A servo motor's magnet rotor needs a ring at each end of its core, from which metal can be taken to balance it.

- Shaft: a knurled seat of 24.05 mm; the front ring is pressed on against a collar of 27 mm, then the core against that ring, and the rear ring against the core.
- The magnets are 49.4 mm across. A glass bandage is wound over them and over both rings, at one diameter and without a step.
- At the rear a bearing stands 6 mm from the core, and a puller's claws need 3.5 mm of that.
- The ring must not carry flux from one magnet to the next.
- 3000 rpm, about 100 °C.
- Two per motor, so 4,000 a year.

Steel would short the magnets' ends, so the ring is aluminium, 6061-T6, which also drills cleanly. It is a plain disc: turned and parted from bar, with no tooling to pay for.

The outside is 49.36 mm, which puts the bandage level with the magnets and never proud of them. The bore is 24 mm, a press fit of 0.05 mm on the knurl. The thickness of 2 mm leaves 4 mm for the puller.

There is no feature for balancing, only a broad face to drill. A flat-bottomed 4 mm hole, 1.5 mm deep, takes out 12.6 × 1.5 × 0.0027 = 0.05 g, or 1.0 g mm at a radius of 20 mm, fine enough steps for a small rotor. It is sunk with an end mill and never right through: behind the ring lie the steel core and, from a radius of 21.7 mm, the magnets, which the cutter could chip and to which steel swarf would cling. All edges have a 0.3 mm chamfer, so the bandage doesn't lie on a sharp corner.

CAD program (FreeCAD, mm):

```python
"""Balance ring."""

import FreeCAD as App
import Part
from FreeCAD import Vector

CORE_D, CORE_BORE = 43.4, 24
MAGNET_T = 3
BOND = 0.02
MAGNET_D = CORE_D + 2 * MAGNET_T
BALANCE_D, BALANCE_T, BALANCE_CHAMFER = MAGNET_D - 2 * BOND, 2, 0.3

ring = Part.makeCylinder(BALANCE_D / 2, BALANCE_T).cut(
    Part.makeCylinder(CORE_BORE / 2, BALANCE_T)
)
circles = [e for e in ring.Edges if isinstance(e.Curve, Part.Circle)]
ring = ring.makeChamfer(BALANCE_CHAMFER, circles)

result = ring
Part.show(result)
```
